The rear of a robot arm's joint housing needs a removable cover that keeps dust and splashes (IP54) off the electronics and is safe to bump into; 1,200 are needed a year. Heights count from the joint's output face: the housing is a 148 mm barrel cut off by a plane that crosses its axis at 127 mm and rises 19° toward the side port, and on this rim lies a gasket 2.4 mm thick, with 6.6 mm holes round the screws, that must be squeezed to 2.0 mm. Six M3 threads, parallel to the barrel's axis, stand on a 134 mm circle, the first 30° from the port's direction, and inside, cables and brackets reach up to 142 mm within 60 mm of the axis.

The cover carries no load but knocks, and 1,200 a year pay for a mould, so it is injection moulded in tough PC-ABS with a 2 mm wall.

The screws run parallel to the barrel, so the mould opens that way too: the outer wall tapers 1.5° and the screw wells 0.6°. The crown crosses the axis at 155 mm and tilts 6°, which clears the cables, and its edge is rounded to 7 mm for people who bump into it.

The gasket's squeeze must not depend on how hard someone tightens a screw. Six collars, 5.6 mm across, therefore pass through the gasket's holes and stop on the metal rim, which fixes the gap at 2 mm. Each screw head sits at the bottom of a 6.2 mm well, 6 mm above the rim, so an M3 × 12 screw reaches 6 mm into the housing. The bosses blend into wall and crown with 1 mm radii.

CAD program (CadQuery, mm):

```python
"""Large cap."""

from math import cos, hypot, radians, sin, tan
import cadquery as cq

EDGE = 0.3  # edges of the inside no higher than this above the rim stay sharp
CLEAR = {3: 3.4}

CAP_WALL, CAP_WELL, CAP_BOSS, CAP_COLLAR, CAP_SEAT, CAP_DRAFT = 2, 6.2, 9.4, 5.6, 4, 0.6
GASKET_GAP = 2

d = 148
rim_z, slant = 127, 19
top_z, tilt = 155, 6
cap_edge, cap_taper = 7, 1.5
cap_pcd, cap_screws = 134, 6


def turned(loop):
    points = [(diameter / 2, z) for diameter, z in loop]
    return cq.Workplane("XZ").polyline(points).close().revolve(360, (0, 0), (0, 1))


def slanted(z, angle):
    a = radians(angle)
    return cq.Plane(origin=(0, 0, z), xDir=(cos(a), 0, sin(a)), normal=(-sin(a), 0, cos(a)))


rim = slanted(rim_z, slant)


def below_rim(offset=0):
    return cq.Workplane(rim).workplane(offset=offset).rect(3 * d, 3 * d).extrude(-d)


def lugs():
    """Where the cap's screws cross the rim; x points outward."""
    places = []
    for k in range(cap_screws):
        angle = (180 + 360 * k) / cap_screws
        x = cap_pcd / 2 * cos(radians(angle))
        y = cap_pcd / 2 * sin(radians(angle))
        z = rim_z + x * tan(radians(slant))
        places.append(cq.Location((x, y, z)) * cq.Location((0, 0, 0), (0, 0, 1), angle))
    return places


def cap_body(inset):
    """The cap's tapered wall and tilted crown, reaching down past its rim."""
    low = rim_z - d / 2 * tan(radians(slant))
    above_crown = cq.Workplane(slanted(top_z, tilt)).workplane(offset=-inset).rect(3 * d, 3 * d).extrude(d)
    return (
        cq.Workplane("XY", origin=(0, 0, low))
        .circle(d / 2 - inset)
        .extrude(d * 0.7, taper=cap_taper)
        .cut(above_crown)
        .faces(">Z")
        .edges()
        .fillet(cap_edge - inset)
    )


def cap_well():
    """A screw's well and hole, drafted toward the crown."""
    grow = 2 * tan(radians(CAP_DRAFT))
    return turned([(0, -7), (CLEAR[3], -7), (CLEAR[3] + 7 * grow, 0), (CAP_WELL, 0),
                   (CAP_WELL + 60 * grow, 60), (0, 60)]).rotate((0, 0, 0), (0, 0, 1), 90)


def on_boss(edge):
    """Whether a screw boss meets the wall or crown at this edge, above the rim."""
    c = edge.Center()
    if edge.geomType() == "LINE" or rim.toLocalCoords(c).z <= EDGE:
        return False
    centres = [at.toTuple()[0] for at in lugs()]
    return any(hypot(c.x - x, c.y - y) < CAP_BOSS for x, y, z in centres)


def cap_room():
    """The inside of a cap; the screw bosses blend into its wall and crown."""
    boss = (
        cq.Workplane("XY", origin=(CAP_BOSS / 2, 0, -2))
        .slot2D(2 * CAP_BOSS, CAP_BOSS)
        .extrude(60, taper=-CAP_DRAFT)
        .val()
    )
    room = cap_body(CAP_WALL)
    for at in lugs():
        room = room.cut(cq.Workplane(obj=boss.moved(at)))
    return room.edges().filter(on_boss).fillet(CAP_WALL / 2)


def cap_collar():
    """Passes through the gasket and seats on the lug, and so sets its squeeze"""
    return turned([(0, -GASKET_GAP), (CAP_COLLAR - 0.2, -GASKET_GAP),
                   (CAP_COLLAR, 2 * GASKET_GAP), (0, 2 * GASKET_GAP)])


part = cap_body(0).cut(below_rim(GASKET_GAP)).cut(cap_room())

collar = cap_collar().val()
for at in lugs():
    part = part.union(cq.Workplane(obj=collar.moved(at)).cut(below_rim()))

well = cap_well().val()
for at in lugs():
    seat = at * cq.Location((0, 0, GASKET_GAP + CAP_SEAT))
    part = part.cut(cq.Workplane(obj=well.moved(seat)))

result = part
```
